- Holds a 10 mm bore ball bearing on the tail of a spindle shaft and gives the cooling fan a face to sit on.
- Measured rearward from the bearing's inner ring: shaft thread M10 x 1 ends at 8.5; a fixed steel wall with a 15.4 mm hole stands from 2 to 5.
- The fan, 42 mm across with an 8 mm bore, is pressed against the nut by a screw in the shaft's end. It needs at least 3 mm of air to the wall.
- The hole in the wall must keep dust out without rubbing at 24,000 rpm.
- Make 3,000 a year.

The fan must bear on the nut and not on the end of the thread. The nut is therefore 9 mm long, 0.5 mm more than the thread reaches. That also sets the fan 4 mm behind the wall.

The outside is 14.8 mm, which leaves 0.3 mm a side in the 15.4 mm hole: a narrow gap that slows dust and never touches. It is kept round where it passes the wall. The two spanner flats, 13 mm apart, take only the last 4 mm, which begins where the wall ends.

It is turned from C45. Thread and bearing face are cut in one chucking, so the face is square to the thread and clamps the inner ring evenly. The nut is blackened. It is screwed on with thread lock, since nothing in its shape keeps it from working loose.

The part in CadQuery (millimetres):

```python
"""Rear locknut."""

import cadquery as cq

WIDTH = 68
REAR_BEARING = (10, 26, 8)
LOCK_FLAT = 4
REAR_LOCK_D, REAR_LOCK_L, REAR_LOCK_AF = 14.8, 9, 13


def half_section(outline):
    return cq.Workplane("XZ").polyline([(d / 2, z) for d, z in outline]).close()


def two_flats(across, start, length):
    return (
        cq.Workplane("XY", origin=(0, 0, start))
        .rarray(1, across + 10, 1, 2)
        .rect(WIDTH, 10)
        .extrude(length)
    )


REAR_THREAD = REAR_BEARING[0]
REAR_LOCK_OUTSIDE = [(REAR_LOCK_D - 0.6, 0), (REAR_LOCK_D, 0.3), (REAR_LOCK_D, REAR_LOCK_L)]

nut = (
    half_section([(REAR_THREAD, 0), *REAR_LOCK_OUTSIDE, (REAR_THREAD, REAR_LOCK_L)])
    .revolve(360, (0, 0, 0), (0, 1, 0))
    .cut(two_flats(REAR_LOCK_AF, REAR_LOCK_L - LOCK_FLAT, LOCK_FLAT))
)

result = nut
```
